The tether of an underwater vehicle pulls on a post, and the post needs something to hang from. The deck is 10 mm plastic and has an open bay 128 mm wide just where the post must be.

- Span the bay from below, against the deck's underside.
- Deck threads: M5 inserts, 10 mm deep, at 74 and 92 mm on both sides of the bay's centre line.
- Post: an M8 stud 23 mm long comes up through the middle, with a 19 mm collar underneath. A 1.6 mm washer and a lock nut 9.2 mm high go on top.
- Load: 490 N, straight up or straight aft, acting 12 mm below your part's lower face.
- Environment: sea water, beside stainless screws.
- Quantity: 60 a year.

The upward haul governs. It presses the part against both edges of the bay, so it is a beam on a 128 mm span: 490 x 128/4 = 15.7 N m in the middle.

Flat aluminium bar, 25 x 10 mm, carries that. Beside the 8.5 mm stud hole 16.5 mm of width is left, and 15,700/(16.5 x 10²/6) = 57 MPa, about a fifth of the yield of 6061-T6. The stud sets the upper limit on thickness: 23 - 1.6 - 9.2 = 12.2 mm.

A length of 200 mm leaves 8 mm beyond the outer screws. The four 5.5 mm holes take M5 x 20 screws, which pass 10 mm of bar and fill the 10 mm inserts. In the upward haul these threads only keep the bar's ends from bending away from the deck. An aft haul tips the bar and pulls on them with 490 x 22/12.5 = 860 N, or 215 N each.

The bar is sawn, drilled and hard-anodised, because bare aluminium beside stainless steel corrodes in the sea. No other machining is needed.

CAD program (OpenSCAD, mm):

```openscad
// Anchor bar. Bridges the deck's rear bay from below, so that hauling on the tether presses it against the deck.

$fn = 96;

CLEAR_5 = 5.5;
CLEAR_8 = 8.5;
ANCHOR_BAR = [25, 200, 10];
BAR_SCREW_Y = [-92, -74, 74, 92];
eps = 0.01;

module hole(d) {
    translate([0, 0, -eps])
        cylinder(h = ANCHOR_BAR[2] + 2 * eps, d = d);
}

difference() {
    translate([-ANCHOR_BAR[0] / 2, -ANCHOR_BAR[1] / 2, 0])
        cube(ANCHOR_BAR);
    hole(CLEAR_8);
    for (y = BAR_SCREW_Y)
        translate([0, y, 0])
            hole(CLEAR_5);
}
```
